A robot mop drives on a two-wheel turret that swings freely on an upright shaft. This is the turret's upper half. Datum: shaft axis at the floor, axle along y.

- Shaft: 4 mm. A 6.2 mm collar presses down at z 37 with up to 4.8 N; a gear on the shaft ends at z 28.5.
- Axle: 4 mm, at z 16, held between this part and a cover below. Wheel hubs begin at y ±13.9, a bevel gear's hub ends at y -11.8.
- Wheels: 32 mm across, 10 wide, at y ±20. The bevel gear is 21.4 mm across.
- Cover screws: 2.6 mm, at (±24, 0), seat at z 24.
- Spring round the shaft: its seat, 11.8 mm across, reaches down to z 30.7.
- Surroundings: a well of 36.5 mm radius, ceiling at z 37 with a 12 mm opening round the shaft. Along the well's wall a lip, 69.8 mm across inside, hangs from the ceiling down to z 35.6. The turret rises 2 mm and tips up to 2.5° about the axle; it may touch none of these.
- Wet pad alongside. 100,000 a year.

The cage is bearing for both shaft and axle, next to water, so it is moulded in acetal, which needs no bushes and hardly swells.

A neck with a 4.15 mm bore runs from z 28.8 to 37. Its 8.2 mm length limits the tipping. A cup round it, 13.6 mm across, has its floor at z 30.2 and takes the spring's seat below the roof.

The roof peaks at z 34.4, which leaves 0.6 mm when the turret is fully up. A flat roof tipped by 2.5° would rise 1.5 mm at its edge and hit the ceiling. So it is a vault of 200 mm radius along the axle: it falls away ahead and behind, so that tipping raises its highest point by only 0.2 mm, and 0.4 mm is left. The roof's edge is rounded by 2.4 mm, which keeps it 0.6 mm from the lip.

Two cheeks at y ±12.8 carry the upper halves of the axle's bearings. The skirt is 70 mm across with 1.4 mm walls, and parts at the axle's plane, so the mould opens straight. Two bosses take the cover's screws.

The part in build123d (millimetres):

```python
"""Turret cage. Upper half of the turret; its neck turns on the turret shaft, and nothing of it touches the body."""

import math
from build123d import *

WALL = 2
ROOT_R = 0.5  # inside corners
DRAFT = 1
SCREW_L = 8
PILOT_D = 2.1
BOSS_D = 5.8
AXLE_Z = 16
TRACK = 40
SHAFT_D = 4  # of the turret shaft and the axle
RUN_PLAY = 0.15  # in the greased bores
RUN_D = SHAFT_D + RUN_PLAY
TURRET_D = 70
TURRET_TOP = 34.4
VAULT_R = 200  # the roof falls away ahead of the axle and behind it, so that it clears the well's ceiling when the pull tips the turret
CHEEK_Y = 12.8
TURRET_SCREW_X = 24
TURRET_SEAT_Z = 24
NECK_D = 6.4
NECK_TOP = 37
CUP_R = 6.8  # round the neck, for the spring
CAGE_WALL = 1.4
BEVEL_HUB_TOP = 28.5
END_PLAY = 0.3  # of the turret, between the collar and the bevel pinion
CASE_Z = 37
TURRET_SCREWS = [(-TURRET_SCREW_X, 0), (TURRET_SCREW_X, 0)]
LOW = (Align.CENTER, Align.CENTER, Align.MIN)


def lean(height, angle=DRAFT):
    """What a drafted wall leans over that height."""
    return abs(height) * math.tan(math.radians(angle))


def at(points, z):
    return [(x, y, z) for x, y in points]


def section(corners):
    """A face in the XZ plane from (x, z) or (x, z, radius) corners."""
    with BuildSketch(Plane.XZ) as face:
        with BuildLine():
            Polyline(*[c[:2] for c in corners], close=True)
        make_face()
        for c in corners:
            if len(c) > 2:
                fillet(face.vertices().sort_by_distance((c[0], c[1], 0))[0], c[2])
    return face.sketch


def turned(corners):
    """A section revolved about z."""
    with BuildPart() as body:
        revolve(section(corners), Axis.Z)
    return body.part


def post(d, height, angle=DRAFT):
    """A drafted boss or core pin of diameter d at z = 0; it hangs down if the height is negative."""
    return turned([(0, 0), (d / 2, 0), (d / 2 - lean(height, angle), height), (0, height)])


def rib(length, width, height, angle=DRAFT / 2):
    """A drafted rib along x on z = 0; it hangs down if the height is negative."""
    with BuildPart() as wall:
        with BuildSketch():
            Rectangle(length, width)
        with BuildSketch(Plane.XY.offset(height)):
            Rectangle(length - 2 * lean(height, angle), width - 2 * lean(height, angle))
        loft(ruled=True)
    return wall.part


def bore(d, depth, draft=0):
    """A hole with a lead-in, from z = 0 down, or up if the depth is negative; it measures d at half its depth."""
    lead, slant = 0.3, lean(depth, draft) / 2
    return turned([(0, 0), (d / 2 + slant + lead, 0), (d / 2 + slant, -math.copysign(lead, depth)), (d / 2 - slant, -depth), (0, -depth)])


def pilot(depth):
    """The drafted hole in which a screw cuts its thread."""
    return bore(PILOT_D, depth, 0.6)


def shaft_hole(d, low, high):
    """A bore with a lead-in at both ends."""
    r = d / 2
    return turned([(0, low), (r + 0.25, low), (r, low + 0.3), (r, high - 0.3), (r + 0.25, high), (0, high)])


def cheeks(z):
    """The two walls that carry the axle, from height z to the axle's plane."""
    with BuildPart() as walls:
        with Locations((0, -CHEEK_Y, z), (0, CHEEK_Y, z)):
            add(rib(TURRET_D, WALL, AXLE_Z - z))
        Cylinder(TURRET_D / 2 - 1, TURRET_TOP, align=LOW, mode=Mode.INTERSECT)
    return walls.part


def cage_drum(inset):
    """The cage's skirt and vaulted roof as a solid, less a wall."""
    with BuildPart() as drum:
        with Locations((0, 0, AXLE_Z)):
            add(post(TURRET_D - 2 * inset, CASE_Z - AXLE_Z))
        with Locations((0, 0, TURRET_TOP - VAULT_R)):
            Cylinder(VAULT_R - inset, 2 * TURRET_D, rotation=(90, 0, 0), mode=Mode.INTERSECT)
        fillet(drum.faces().sort_by(Axis.Z)[-1].edges(), 2.4 - inset)
    return drum.part


def roof_holes(body):
    """The edges of what passes through the vaulted roof."""
    roof = body.faces().filter_by(GeomType.CYLINDER).sort_by(SortBy.AREA)[-1]
    return [edge for hole in roof.inner_wires() for edge in hole.edges()]


neck, foot = NECK_D / 2, BEVEL_HUB_TOP + END_PLAY
floor, cup = foot + CAGE_WALL, CUP_R + CAGE_WALL
with BuildPart() as cage:
    # Skirt, roof, the cup for the spring, and the neck
    add(cage_drum(0))
    revolve(section([(0, floor), (CUP_R, floor, ROOT_R), (CUP_R + lean(NECK_TOP - floor), NECK_TOP), (0, NECK_TOP)]), Axis.Z, mode=Mode.SUBTRACT)
    fillet(roof_holes(cage), 0.8)
    root = neck + lean(NECK_TOP - floor)
    revolve(section([(0, foot), (root + 1, foot), (root + 1, floor), (root, floor, ROOT_R), (neck, NECK_TOP - 0.3), (neck - 0.3, NECK_TOP), (0, NECK_TOP)]), Axis.Z)
    # The room inside, less the cup, the bosses for the cover and the bearings of the axle
    with BuildPart(mode=Mode.SUBTRACT) as room:
        add(cage_drum(CAGE_WALL))
        revolve(section([(0, foot), (cup, foot, 1.5), (cup + lean(NECK_TOP - foot), NECK_TOP), (0, NECK_TOP)]), Axis.Z, mode=Mode.SUBTRACT)
        with Locations(*at(TURRET_SCREWS, TURRET_SEAT_Z)):
            add(post(BOSS_D, TURRET_TOP - TURRET_SEAT_Z, -DRAFT), mode=Mode.SUBTRACT)
        fillet(roof_holes(room), ROOT_R)
        add(cheeks(TURRET_TOP - CAGE_WALL / 2), mode=Mode.SUBTRACT)
    add(shaft_hole(RUN_D, foot, NECK_TOP), mode=Mode.SUBTRACT)
    with Locations((0, 0, AXLE_Z)):
        Cylinder(RUN_D / 2, TRACK, rotation=(90, 0, 0), mode=Mode.SUBTRACT)
    with Locations(*at(TURRET_SCREWS, TURRET_SEAT_Z)):
        add(pilot(0.5 - SCREW_L), mode=Mode.SUBTRACT)

result = cage.part
```
